This panel carries a control unit's wired sockets. Positions are (x, z) in mm from the left, seen from behind, and the shelf.
- Chassis: M3 at 5,38; 5,90; 101,16. M4 earth at 41,16 and, to the cover, 14.5,114.
- Cover: underside z 119, M3 at x 49, 6 forward. Its earth tab, x 9–21, hangs down against the inside of this panel.
- A network box fills x 93–162 above z 93, M3 at 100.5,88 through its tab, which is 12 wide and lies on this panel down to z 83.5; another panel starts at x 149.5.
- Mains inlet: body 21 × 17 at 22.3,40; M3, 27 apart vertically.
- Breaker behind: boss 14 diameter at 64.5,101; threaded M3 on 16 × 32 round 72.5,97.
- Round sockets: 22.5 bodies at 123.5,74 and 123.5,35.5; M3 on 25 squares.
- Filter: M3 at 41,38.5 and 101,38.5, 8 inside.
- Lock-out slide: M3 at 38.5,104.7; moves 10 right; 1.2 thick, 3 wide guide tab starts 3 right of the screw.
- User earth: M4 at 100.5,70. Stay and earth lugs, inside: M3 at 143.5,74; 143.5,82; 105.5,53; 143.5,35. A spare M3 post, inside, at 12,59.
- Warm air leaves here. Alcohol-wiped.

The outline follows the network box: 149 mm wide up to z 92.5, and only to x 92.5 above that. A flange at the top runs 11 mm forward under the cover and takes its screw.

Bare 1 mm stainless 304 stands the alcohol and makes direct earth contact. With this many openings a turret punch suits it, followed by one bend.

Inlet, round sockets and slide screw into drawn M3 collars, so nobody has to hold nuts behind the panel. The breaker has its own threads and gets clearance holes. The filter sits on two pressed-in posts.

The slide's guide tab needs 1.2 + 10 = 11.2 mm, and its slot is 12.4 mm long. The slot's left end is the stop when the slide is open.

The room left at the upper left holds 39 air slots, 2 mm high at a pitch of 3.5 mm.

The model, in CadQuery:

```python
"""Rear panel."""

import cadquery as cq

T = 1                                       # sheet; every bend's inside radius is one thickness
MID, BEND = T / 2, 2 * T
RELIEF, RELIEF_DEPTH = 1.5, 3.5
BOTTOM, TOP = 10, 120
DECK = TOP - T
FLANGE, EDGE = 11, 6                        # flange width, screw line
COLLAR_H = {3: 1.1, 4: 1.2}
CLEAR_D = 3.6
SINK_D = 6
SINK_HOLE = 4.7
REAR_TOP_SCREW = (49, EDGE)
VENT_W = 2
EARTH_TAB_X = (9, 21)
SEAM, REAR_END, STEP_Z = 0.5, 149, 92.5
REAR_VENT_Z, REAR_VENT_PITCH, REAR_VENT_R = 64, 3.5, 0.6
OPEN_ROWS = [*range(11), 13, 14]
REAR_VENTS = [(14, 9, range(10)), (11, 15, range(10, 13)), (28.5, 15, OPEN_ROWS), (46, 15, OPEN_ROWS)]  # x, length, rows
LEFT_SCREWS, FLOOR_SCREW, TRAY_SCREW = [(5, 38), (5, 90)], (101, 16), (100.5, 88)
COVER_EARTH = (14.5, 114)
USER_EARTH = (100.5, 70)
FLOOR_EARTH = (41, 16)
NUT_SHANK = 5.4
POSTS = [(12, 59), (105.5, 53), (143.5, 35), (143.5, 74), (143.5, 82)]
POST_AF = 5
BREAKER = (72.5, 97)
BREAKER_HOLES = (16, 32)
BOSS = (-8, 4)
BOSS_D = 14
HANDLE = (BREAKER[0] + BOSS[0], BREAKER[1] + BOSS[1])
SLIDE = (38.5, 104.7)
SLIDE_SLOT = 3.3
SLIDE_STROKE = 10
SLIDE_T = 1.2
SLIDE_TAB = 3
INLET = (22.3, 40)
INLET_BACK = (21, 17, 12)
INLET_HOLES = 27
MOTOR, HEATER = (123.5, 74), (123.5, 35.5)  # round sockets
ROUND_HOLES = 25
ROUND_BORE = 22.5
FILTER = (71, 38.5)
FILTER_HOLES = 60
FILTER_POST = (6.3, 8)
NET_X = (93, 162)
TRAY_TAB_W = 12
TRAY_TAB_END = 83.5


def grid(centre, dx, dy):
    """Screw places: the corners of a rectangle, or the ends of a line if one side is 0."""
    return sorted({(centre[0] + i * dx / 2, centre[1] + j * dy / 2) for i in (-1, 1) for j in (-1, 1)})


BREAKER_SCREWS, INLET_SCREWS = grid(BREAKER, *BREAKER_HOLES), grid(INLET, 0, INLET_HOLES)
SOCKET_SCREWS = grid(MOTOR, ROUND_HOLES, ROUND_HOLES) + grid(HEATER, ROUND_HOLES, ROUND_HOLES)
FILTER_SCREWS = grid(FILTER, FILTER_HOLES, 0)


def collars(plane, level, points, height, thread=3):
    """Drawn collars, still to be tapped."""
    return cq.Workplane(plane, origin=level).pushPoints(points).circle((thread + T) / 2).extrude(-height)


# Upper sheet with a flange under the cover
tall_xs = (EARTH_TAB_X[1] + RELIEF, NET_X[0] - SEAM)
flange = (
    cq.Workplane("YZ", origin=(tall_xs[0], 0, 0))
    .moveTo(0, STEP_Z)
    .lineTo(0, DECK - BEND)
    .tangentArcPoint((BEND, DECK), relative=False)
    .lineTo(FLANGE, DECK)
    .lineTo(FLANGE, DECK - T)
    .lineTo(BEND, DECK - T)
    .tangentArcPoint((T, DECK - BEND), relative=False)
    .lineTo(T, STEP_Z)
    .close()
    .extrude(tall_xs[1] - tall_xs[0])
    .cut(
        cq.Workplane("XY", origin=(REAR_TOP_SCREW[0], 0, DECK - BEND - MID))
        .box(10, BEND, BEND + MID, centered=(True, False, False))
    )
    .union(collars("XY", (0, 0, DECK - T), [REAR_TOP_SCREW], COLLAR_H[3]))
    .copyWorkplane(cq.Workplane("XY", origin=(0, 0, DECK)))
    .pushPoints([REAR_TOP_SCREW])
    .hole(3)
)

# A rear sheet, stepped round the network box; its upper left corner lies against the cover's earth tab
panel = (
    cq.Workplane("XZ")
    .polyline([
        (0, BOTTOM),
        (REAR_END, BOTTOM),
        (REAR_END, STEP_Z),
        (EARTH_TAB_X[1] + RELIEF, STEP_Z),
        (EARTH_TAB_X[1] + RELIEF, DECK - RELIEF_DEPTH),
        (EARTH_TAB_X[1], DECK - RELIEF_DEPTH),
        (EARTH_TAB_X[1], DECK),
        (0, DECK),
    ])
    .close()
    .extrude(-T)
    .union(flange)
)

# Windows and plain holes
panel = (
    panel
    .pushPoints([INLET]).rect(INLET_BACK[0] + 1, INLET_BACK[1] + 1).cutBlind(-T)
    .pushPoints([(TRAY_SCREW[0], TRAY_TAB_END - 1.5)]).rect(TRAY_TAB_W, 3).cutBlind(-T)
    .pushPoints([HANDLE]).hole(BOSS_D + 0.5)
    .pushPoints([MOTOR, HEATER]).hole(ROUND_BORE + 1.5)
    .pushPoints(BREAKER_SCREWS).hole(CLEAR_D)
    .pushPoints([COVER_EARTH, FLOOR_EARTH]).hole(4.5)
    .pushPoints(FILTER_SCREWS).hole(FILTER_POST[0])
    .pushPoints([USER_EARTH]).hole(NUT_SHANK)
)

# Hexagons for the posts, vents and the slide's slot
post_d = POST_AF / 3 ** 0.5 * 2             # over the corners
panel = panel.pushPoints(POSTS).polygon(6, post_d).cutBlind(-T)
for x, length, rows in REAR_VENTS:
    vent = cq.Sketch().rect(length, VENT_W).vertices().fillet(REAR_VENT_R)
    panel = (
        panel
        .pushPoints([(x, REAR_VENT_Z + row * REAR_VENT_PITCH) for row in rows])
        .placeSketch(vent)
        .cutBlind(-T)
    )
slot_length = SLIDE_STROKE + 2 * SLIDE_T
panel = (
    panel
    .pushPoints([(SLIDE[0] + SLIDE_TAB + slot_length / 2, SLIDE[1])])
    .rect(slot_length, SLIDE_SLOT)
    .cutBlind(-T)
)

# Countersinks and tapped collars
collar_screws = SOCKET_SCREWS + INLET_SCREWS + [SLIDE, TRAY_SCREW]
result = (
    panel
    .pushPoints(LEFT_SCREWS + [FLOOR_SCREW]).cskHole(SINK_HOLE, SINK_D, 90)
    .union(collars("XZ", (0, T, 0), collar_screws, COLLAR_H[3]))
    .pushPoints(collar_screws).hole(3)
)
```
